This side frame carries the right-hand ends of a breaker's mechanism, 56 mm from the mid-plane. From the handle's pivot, a 7.94 mm spigot, three 8.05 mm rod ends lie 30.1 mm up and 1.1 back, 35.1 up and 17.9 forward, and 80 down and 10 forward; a 5.94 mm shaft journal turns 82 down and 50.1 forward. The handle's 11.94 mm cross pin swings at 55 mm radius and must stop at 19.5° and 52.5° forward of upright. The handle's bridge sweeps in front, 54.5 mm or more from the pivot. Outboard, the base has a wall 7 mm behind the pivot, with M5 threads 68 mm from the mid-plane, 63 down and 57 up. The crossbar's 23.7 mm journal turns in an open saddle in that wall, its axis 41 down and 19 behind the pivot. Contact carriers swing up to 54.5 mm from the mid-plane; a cover barrier starts at 75 mm. The first rod pushes forward with about 1.5 kN, the pivot rearward with 1.2 kN. Build 2,000 a year.

All five holes and both handle stops go into one plate, so their distances come from one cutting and reaming job.

- **Plate:** 3 mm S355, laser-cut, bent, reamed and zinc-plated. The most loaded hole bears 1,500/(8 × 3) = 63 MPa.
- **Feet:** two, bent outward, because the carriers swing 1.5 mm inside the frame. They end 74 mm from the mid-plane, 1 mm short of the cover's barrier. The lower one bridges the crossbar's saddle, 0.15 mm in front of the journal.
- **Bend reliefs:** notches about 4 mm wide beside the feet run 3 mm past the bend, so the fold does not tear into the web.
- **Arc slot:** 12.5 mm wide, with end centres 32.4° apart. The pin's 0.28 mm of side play adds 0.3° at each end, which gives the 33° asked.
- **Rear edge:** it drops 8.5 mm behind the pivot and leaves 4.5 mm of steel round that hole.
- **Front edge:** between the slot and the trip shaft it falls back to 25 mm from the pivot, well clear of the handle's bridge.

The part in CadQuery (millimetres):

```python
"""Right frame.

x is up, y forward and z outward from the web's inner face, 56 mm from the mid-plane; the handle's pivot is at (255, 88).
"""

import math

import cadquery as cq

SPLIT = 81
HANDS = (-1, 1)
FRAME_SCREWS = [(s * 68, z) for s in HANDS for z in (192, 312)]


def turned(point, angle):
    (x, y), a = point, math.radians(angle)
    return cq.Vector(x * math.cos(a) - y * math.sin(a), x * math.sin(a) + y * math.cos(a))


def heading(way):
    return math.degrees(math.atan2(way.y, way.x))


PIVOT = cq.Vector(255, 88)
RESET = -15.5
ON = 17.5
SHAFT = 12
SPIGOT = 8
FIT = 0.06
FRAME_X, FRAME_T, FRAME_FOOT, FRAME_FEET = 56, 3, 18, ((183, 232), (300, 319))
KNEE_BORE = 11
EYE_WALL = 3.5
HUB = 10.5
KNEE_ON = PIVOT + cq.Vector(11, 3)
CRADLE_AT = KNEE_ON + turned((KNEE_BORE / 2 + EYE_WALL + HUB, 0), -12)
RESET_PIN = turned((55, 0), 37)
TIE_AT = CRADLE_AT + cq.Vector(5, 19)
CLAW_AT = cq.Vector(175, 98)
CLAW_TAIL = 40
CLAW_WAY = heading(CRADLE_AT - CLAW_AT)
TRIP_AT = CLAW_AT + turned(((FIT - SHAFT) / 2, CLAW_TAIL - 0.3), CLAW_WAY)
TRIP_JOURNAL = 6


def outline(corners):
    """A wire through corners (x, y) or (x, y, radius)."""
    face = cq.Face.makeFromWires(cq.Wire.makePolygon([cq.Vector(*c[:2]) for c in corners], close=True))
    for x, y, r in (c for c in corners if len(c) == 3):
        corner = min(face.Vertices(), key=lambda v: (v.Center() - cq.Vector(x, y)).Length)
        face = face.fillet2D(r, [corner])
    return face.outerWire()


def xy(point, *radius):
    return point.x, point.y, *radius


def bent_foot(z0, z1):
    """A foot bent outward from the web; the inside radius is one thickness."""
    bend = 2 * FRAME_T
    return (
        cq.Workplane("YZ", origin=(z0, 0, 0))
        .moveTo(SPLIT + bend + 1, 0)
        .lineTo(SPLIT + bend, 0)
        .tangentArcPoint((SPLIT, bend), relative=False)
        .lineTo(SPLIT, FRAME_FOOT)
        .lineTo(SPLIT + FRAME_T, FRAME_FOOT)
        .lineTo(SPLIT + FRAME_T, bend)
        .tangentArcPoint((SPLIT + bend, FRAME_T), relative=False)
        .lineTo(SPLIT + bend + 1, FRAME_T)
        .close()
        .extrude(z1 - z0)
    )


FRAME_HOLES = [(PIVOT, SPIGOT), (CRADLE_AT, SPIGOT), (TIE_AT, SPIGOT), (CLAW_AT, SPIGOT), (TRIP_AT, TRIP_JOURNAL)]


def frame_web():
    """The slot's ends stop the handle at ON and RESET."""
    (a, b), (c, e), root = *FRAME_FEET, SPLIT + 2 * FRAME_T
    profile = outline([
        (a, root), (b, root), (b, root + 3, 1.4), (b + 4, root + 3, 1.4), (b + 12, 79.5, 5), (c - 7, 79.5, 5), (c - 4, root + 3, 1.4), (c, root + 3, 1.4),
        (c, root), (e, root), (e, 122, 10), (301, 142, 8), (280, 142, 6), (273, 113, 6), (202, 113, 10),
        xy(TRIP_AT + cq.Vector(7, 8), 6), xy(TRIP_AT + cq.Vector(-10, 8), 6),
        (TRIP_AT.x - 10, root + 1, 6), (a - 4, root + 1, 1), (a - 3.5, root + 3, 1), (a, root + 3, 1.4),
    ])
    r, w = RESET_PIN.Length, (SHAFT + 0.5) / 2
    start, end = heading(RESET_PIN) - ON + 0.3, heading(RESET_PIN) - RESET - 0.3
    middle = (start + end) / 2
    slot = (
        cq.Workplane(origin=PIVOT.toTuple())
        .moveTo(*xy(turned((r + w, 0), start)))
        .threePointArc(xy(turned((r + w, 0), middle)), xy(turned((r + w, 0), end)))
        .threePointArc(xy(turned((r, w), end)), xy(turned((r - w, 0), end)))
        .threePointArc(xy(turned((r - w, 0), middle)), xy(turned((r - w, 0), start)))
        .threePointArc(xy(turned((r, -w), start)), xy(turned((r + w, 0), start)))
        .close()
        .extrude(FRAME_T)
    )
    return cq.Workplane().add(profile).toPending().extrude(FRAME_T).cut(slot)


part = frame_web()
for at, d in FRAME_HOLES:
    part = part.cut(cq.Workplane(origin=at.toTuple()).circle(d / 2).extrude(FRAME_T))
for z0, z1 in FRAME_FEET:
    part = part.union(bent_foot(z0, z1))
screws = (
    cq.Workplane("XZ", origin=(0, SPLIT, 0))
    .pushPoints([(z, x - FRAME_X) for x, z in FRAME_SCREWS[2:]])
    .circle(2.75)
    .extrude(-FRAME_T)
)

result = part.cut(screws)
```
